- Hand knob that tightens a prong joint on a handheld camera support, without tools.
- It turns a stock M5 × 40 hexagon bolt: head 8 mm across flats and 3.5 high.
- The joint is 15.4 mm thick. A fixed nut on its far side needs 5 mm of thread.
- The knob bears on the flat side of a plastic prong with a round end of 7.5 mm radius and a 5.3 mm hole.
- Clamping force about 300 N, from about 0.3 N m at the fingers.
- A phone clamp's tube passes about 19 mm from the screw's axis and reaches 18 mm out from the prong's face. Fingers must be able to turn the knob beside it.
- Used outdoors with cold hands; 50 a year.

The bolt's length fixes the inside. Of its 40 mm, 15.4 pass through the joint and 5 fill the nut, so the head sits 19.6 mm above the knob's foot. A hexagonal pocket 8.2 mm across flats takes the head from the outer end, and a drop of glue keeps it there.

The phone clamp's tube decides the outside. The knob is 27.5 mm long, so its winged end reaches more than 9 mm beyond the tube. Three hollows cut to 5.3 mm from the axis leave three wings for finger and thumb, up to about 17 mm across.

Below the wings the stem narrows to 7.8 mm round a 5.3 mm bore. The 300 N on that ring of 26 mm² makes 12 MPa, which PA12 carries easily. The foot widens to 10.4 mm to spread the force on the prong. Powder printing makes the curved wings without a tool, and standing the knob upright keeps bore and pocket round and true.

The model, in CadQuery:

```python
"""Short knob."""

import math

import cadquery as cq

FINGER_T = 3
FINGER_GAP = 3.2
FINGER_HOLE = 5.3
THREE_W = 3 * FINGER_T + 2 * FINGER_GAP
NUT_AF = 8
NUT_IN = 5
NUT_POCKET = NUT_AF + 0.2  # across flats; the bolt's head is glued in
SHORT_KNOB = 27.5
SHORT_BOLT = 40
HOLLOW_R, HOLLOW_L, KNOB_CORE = 9, 15, 5.3


def bolt_seat(bolt):
    """Height of a thumbscrew's bolt head above the knob's foot."""
    return bolt - THREE_W - NUT_IN


def bolt_room(bolt, length):
    """The bore and the hexagonal pocket for a thumbscrew's bolt."""
    bore = cq.Workplane("XY").circle(FINGER_HOLE / 2).extrude(length)
    pocket = (
        cq.Workplane("XY")
        .workplane(offset=bolt_seat(bolt))
        .polygon(6, NUT_POCKET / math.cos(math.pi / 6))
        .extrude(length - bolt_seat(bolt))
    )
    return bore.union(pocket)


knob = (
    cq.Workplane("XZ")
    .moveTo(7.7, SHORT_KNOB)
    .lineTo(0, SHORT_KNOB)
    .lineTo(0, 0)
    .lineTo(5.2, 0)
    .lineTo(5.2, 1.5)
    .spline([(4.1, 4.5), (3.9, 8), (4.2, 11), (5, 13.5)], includeCurrent=True)
    .lineTo(5, 14.3)
    .lineTo(4.8, 14.8)
    .spline([(7.2, 18.5), (8.6, 23.5), (8.5, 26), (7.7, SHORT_KNOB)], includeCurrent=True)
    .close()
    .revolve(360, (0, 0, 0), (0, 1, 0))
)

# three finger hollows leave three wings
finger = (
    cq.Workplane("XZ")
    .moveTo(0, SHORT_KNOB - HOLLOW_L)
    .lineTo(0.1, SHORT_KNOB - HOLLOW_L)
    .tangentArcPoint((HOLLOW_R - 0.1, HOLLOW_R - 0.1))
    .lineTo(HOLLOW_R, SHORT_KNOB + HOLLOW_L)
    .lineTo(0, SHORT_KNOB + HOLLOW_L)
    .close()
    .revolve(360, (0, 0, 0), (0, 1, 0))
)
fingers = (
    cq.Workplane("XY")
    .polarArray(HOLLOW_R + KNOB_CORE, 30, 360, 3)
    .eachpoint(lambda loc: finger.val().moved(loc))
)

result = knob.cut(fingers).cut(bolt_room(SHORT_BOLT, SHORT_KNOB))
```
